At the tip of a skidder's boom hangs a rotating grapple. We need the housing that carries its shaft, 150 a year.

Heights are measured along the shaft, from the boom's pivot line. The housing is welded into the boom: the bottom plate's underside is at 262, the top plate's upper face at 520, both with 250.2 holes. Inside run two taper roller bearings, 140 × 210 × 45, each with a seal of 210 × 15 outside it. Their inner ends stand at 245 and 460. Between them sits an oil gland of 188 diameter, from 277 to 373. Its two hose nipples, 22 thick, leave sideways at heights 305 and 345, at 140 and 220 degrees from the boom's direction. The shaft's flange turns below, with its top at 180.

A full pull of 186 kN acts at height -40. That puts about 370 kN on the lower bearing and 190 kN on the upper. The bearings need grease.

The lower bearing takes twice the load of the upper, so the housing is thickest there. I turn it from S355, which welds well into the boom.

Below the boom it has a neck of 278 diameter, with 34 of wall round the lower bearing. The neck's upper face bears against the boom's underside at 262, which sets the height. Above, a barrel of 250 passes through both plates, with 20 of wall round the upper bearing. It ends flush with the top plate, and its outer edge has a chamfer of 8 for the weld, which takes about 230 kN there at full pull. A chamfer of 1 would only break the edge, and leave the weld no room.

Both bearing seats are finished after welding, in line, because the heat would pull them out of true. They are 209.91, a press fit for the cups. The bore between them is 190, which forms both shoulders and leaves 1 round the gland. The lower seat starts at 183, just 3 above the turning flange.

Two 23 holes let the nipples through. Grease enters at 205, between the seal and the bearing's outer ring, and works its way up through both. The nipples leave 0.5 open all round in their holes, and grease would escape there before it reached the upper bearing. So both gaps are filled with elastic, oil-proof sealant as the nipples are screwed in, and the upper bearing is packed with grease as it is fitted. The sealant must set before the first greasing, and be renewed whenever a nipple comes out. Four 8.5 holes in the neck's rim hold the housing down for boring.

CAD program (build123d, mm):

```python
"""Rotator housing. Its seats are bored in line after it is welded in. Grease enters between a seal and a cup, and purges through both bearings."""

from math import atan2, cos, radians, sin, tan
from build123d import *

def polar(r, angle, about=(0, 0)):
    return (about[0] + r * cos(radians(angle)), about[1] + r * sin(radians(angle)))


def circle_of(d, count, start=0, about=(0, 0)):
    """Points evenly spaced on a pitch circle."""
    return [polar(d / 2, start + 360 * k / count, about) for k in range(count)]


XY, XZ, YZ, CUT = Plane.XY, Plane.XZ, Plane.YZ, Mode.SUBTRACT
JIG_D = 8.5  # holes that hold the housing down for boring
PRESS = 0.09
GREASE_THREAD = 10
WELD_BEVEL = 8  # on the barrel's upper edge, for the weld to the boom's top plate
BEARING_32028 = (140, 210, 45, 34)
BOOM_TOP = 520
BOOM_FLOOR = 262
NECK_D, NECK_Z, BARREL_D, BARREL_BORE = 278, 183, 250, 190
ROTATOR_SEATS = (245, 460)
NECK_NIPPLE_Z = 205
OIL_WAYS = [(-24, 305), (24, 345)]
GLAND_PORTS = (140, 220)


def turns(points, closed):
    """For each corner: its place, the ways in and out, and the angle that it turns to the left."""
    spots = [Vector(*p[:2]) for p in points]
    for k, spot in enumerate(spots):
        into, out = spot - spots[k - 1], spots[(k + 1) % len(spots)] - spot
        if not closed:
            into, out = (out if k == 0 else into), (into if k == len(spots) - 1 else out)
        into, out = into.normalized(), out.normalized()
        yield spot, into, out, atan2(into.cross(out).Z, into.dot(out))


def outline(points, r=0, mode=Mode.ADD, bevel=False):
    """Sketches a polygon. A point's third number rounds that corner, and r rounds the others."""
    ends, edges = [], []
    for p, (spot, into, out, angle) in zip(points, turns(points, True)):
        size = p[2] if len(p) > 2 else r
        back = size if bevel else size * tan(abs(angle) / 2)
        ends.append((spot - into * back, spot + out * back))
        if back and bevel:
            edges.append(Edge.make_line(*ends[-1]))
        elif back:
            edges.append(Edge.make_tangent_arc(ends[-1][0], into, ends[-1][1]))
    edges += [Edge.make_line(a[1], b[0]) for a, b in zip(ends, ends[1:] + ends[:1]) if (b[0] - a[1]).length > 1e-5]
    add(Face(Wire(edges)), mode=mode)


def profile(points):
    """Sketches a half section of (radius, height) to revolve. A third number chamfers that corner."""
    outline(points, bevel=True)


def rods(d, plane, points, start, end, mode=Mode.ADD):
    """Adds cylinders that stand square on the plane, from start to end along its normal."""
    with Locations(*on(plane, points, (start + end) / 2)):
        Cylinder(d / 2, abs(end - start), mode=mode)


def on(plane, points, lift=0, way=1):
    """Places on a plane, lifted along its normal, and looking along it or against it."""
    return [plane.location * Pos(p[0], p[1], lift) * Rot(0 if way > 0 else 180, 0, 0) for p in points]


PORTS = [Plane(Rot(0, 0, angle) * YZ.location * Pos(0, z)) for angle, (_, z) in zip(GLAND_PORTS, OIL_WAYS)]

seat = (BEARING_32028[1] - PRESS) / 2
with BuildPart() as part:
    with BuildSketch(XZ):
        profile([(seat, NECK_Z, 1), (NECK_D / 2, NECK_Z, 3), (NECK_D / 2, BOOM_FLOOR), (BARREL_D / 2, BOOM_FLOOR), (BARREL_D / 2, BOOM_TOP, WELD_BEVEL), (seat, BOOM_TOP, 1), (seat, ROTATOR_SEATS[1]), (BARREL_BORE / 2, ROTATOR_SEATS[1]), (BARREL_BORE / 2, ROTATOR_SEATS[0]), (seat, ROTATOR_SEATS[0])])
    revolve(axis=Axis.Z)
    rods(JIG_D, XY, circle_of(BARREL_D + 11, 4, 45), NECK_Z, BOOM_FLOOR, CUT)
    rods(GREASE_THREAD, YZ, [(0, NECK_NIPPLE_Z)], -NECK_D, 0, CUT)
    for port in PORTS:
        rods(23, port, [(0, 0)], 0, BARREL_D, CUT)  # filled with sealant round the nipple

result = part.part
```
